The rear end of each leaf spring on a tow tractor is held by a pair of swinging shackle plates. This part is the fixed upper pivot of those plates.

It holds a bonded rubber bush: outer sleeve 32.08 mm across and 56 mm long, inner sleeve 60 mm long, clamped between the shackle plates by an M16 bolt. Take the bolt's axis as datum. The plates stand 60 mm apart and have ends of 20 mm radius. The chassis steel that holds the part ends 22 mm above the axis; at the front it is the underside of a floor, at the rear the lower edge of a 12 mm wall.

The spring pushes up with 6.6 kN, or 13 kN over bumps. Road spray reaches it. Needed: 240 a year, one kind for both places.

A plain turned ring suits both places, because a round piece can be welded under a floor or under the edge of a wall without being turned to any angle.

The outside is 44 mm, so its top just meets the steel 22 mm above the bolt. The shackles' 20 mm ends then pass 2 mm below that steel. The 32 mm bore is 0.08 mm smaller than the bush, which holds it by its press fit, and leaves a 6 mm wall. Under 13 kN the bush presses on it with 13,000 / (32 × 56) = 7 MPa, so S235 is ample, and it welds easily to the chassis.

At 56 mm long it supports the whole outer sleeve and leaves 2 mm to each shackle plate. All four edges have 1 mm chamfers; those in the bore lead the bush in. The bush is pressed in after welding, since the heat would spoil its rubber.

The part in FreeCAD (millimetres):

```python
"""Shackle boss."""

import FreeCAD as App
import Part
from FreeCAD import Vector

SPRING_W = 60
SHACKLE_BOSS_D = 44
SHACKLE_BUSH_D = 32

BOSS_HALF = SPRING_W / 2 - 2

base = Vector(0, 0, -BOSS_HALF)
boss = Part.makeCylinder(SHACKLE_BOSS_D / 2, 2 * BOSS_HALF, base)
part = boss.cut(Part.makeCylinder(SHACKLE_BUSH_D / 2, 2 * BOSS_HALF, base))

rims = [e for e in part.Edges if isinstance(e.Curve, Part.Circle)]
part = part.makeChamfer(1, rims)

result = part
Part.show(result)
```
